All control gear of a small driverless vehicle is wired on the bench and then lowered into the nose in one go. Please design what it is mounted on; 60 a year.

Coordinates are from the drive axle's middle, y rearward. The hull's top opening leaves x = ±191 and y = -146; a sensor foot in front ends at y = -418. The part rests on five 8 mm standoffs with M4 threads: x = ±168, y = -262; x = ±30, y = -400; x = 0, y = -164. Screw tips rise 5.2 mm from the floor beneath.

It carries:
- two motor drivers, M4 at x = ±48 and ±162, y = -200
- a horn, M4 at x = ±23, y = -215
- a 190 mm mounting rail, M4 at x = -7 and 171, y = -335
- a circuit board on M3 pillars at x = -164 and -26, y = -335 ± 44, and x = -95, y = -335 ± 34.

Together that is about 2 kg. The underside can't be reached once it is in.

Everything has to be screwed from above, so the plate brings its own threads: eight self-clinching M4 nuts for the devices and six M3 clinch standoffs for the board. The nuts stand 2 mm below the plate, within the 8 mm gap.

A flat plate of 3.04 mm 5052 aluminium carries 2 kg on five supports without folded edges. It is soft enough for clinch parts and stays uncoated. Laser cutting makes the outline and holes; the clinch holes are then reamed to 5.4 and 4.2 mm, since these parts hold by metal squeezed into their undercut, which takes a close hole.

At 360 x 256 mm, it drops through the opening with 11 mm to spare on each side and 8 mm at both front and rear. The corners are rounded to 10 mm. Five 4.5 mm holes take the screws into the standoffs. The outermost rail nut, at x = 171, keeps about 6 mm of metal between its hole and the edge.

The part in CadQuery (millimetres):

```python
"""Electrical plate. x and y run from the drive axle's middle; z = 0 is the plate's underside."""

import cadquery as cq

STOUT = 3.04
CLEAR = {3: 3.4, 4: 4.5, 6: 6.6, 8: 9}  # clearance holes, ISO 273
CLINCH = {4: (5.4, 7.9, 2), 6: (8.7, 11, 4)}  # self-clinching nuts: hole, body and height
TRAY_Y = -282
TRAY = (360, 256)
TRAY_SCREWS = [(x, y) for x in (-168, 168) for y in (-262,)] + [(x, y) for x in (-30, 30) for y in (-400,)] + [(0, -164)]
DRIVER_X = 105
DRIVER_Y = -200
DRIVER_PITCH = 114
HORN_AT, HORN_PITCH = (0, -215), 46
BOARD_AT = (-95, -335)
BOARD_HOLES = [(x, s * y) for x, y in ((-69, 44), (0, 34), (69, 44)) for s in (-1, 1)]
RAIL_AT = (82, -335)
RAIL_PITCH = 178
SIDES = (-1, 1)


def pair(pitch, x=0, y=0):
    """Two places, pitch apart along x."""
    return [(x + s * pitch / 2, y) for s in SIDES]


def tray_screws():
    """Drivers, horn and rail on the electrical plate."""
    return [p for s in SIDES for p in pair(DRIVER_PITCH, s * DRIVER_X, DRIVER_Y)] + pair(HORN_PITCH, *HORN_AT) + pair(RAIL_PITCH, *RAIL_AT)


def board_screws():
    return [(BOARD_AT[0] + x, BOARD_AT[1] + y) for x, y in BOARD_HOLES]


tray = (
    cq.Workplane("XY", origin=(0, TRAY_Y, 0))
    .rect(*TRAY)
    .extrude(STOUT)
    .edges("|Z")
    .fillet(10)
    .faces(">Z")
    .workplane(origin=(0, 0, 0))
    .pushPoints(TRAY_SCREWS)
    .hole(CLEAR[4])
    .pushPoints(tray_screws())
    .hole(CLINCH[4][0])
    .pushPoints(board_screws())
    .hole(4.2)  # for M3 clinch standoffs
)

result = tray
```
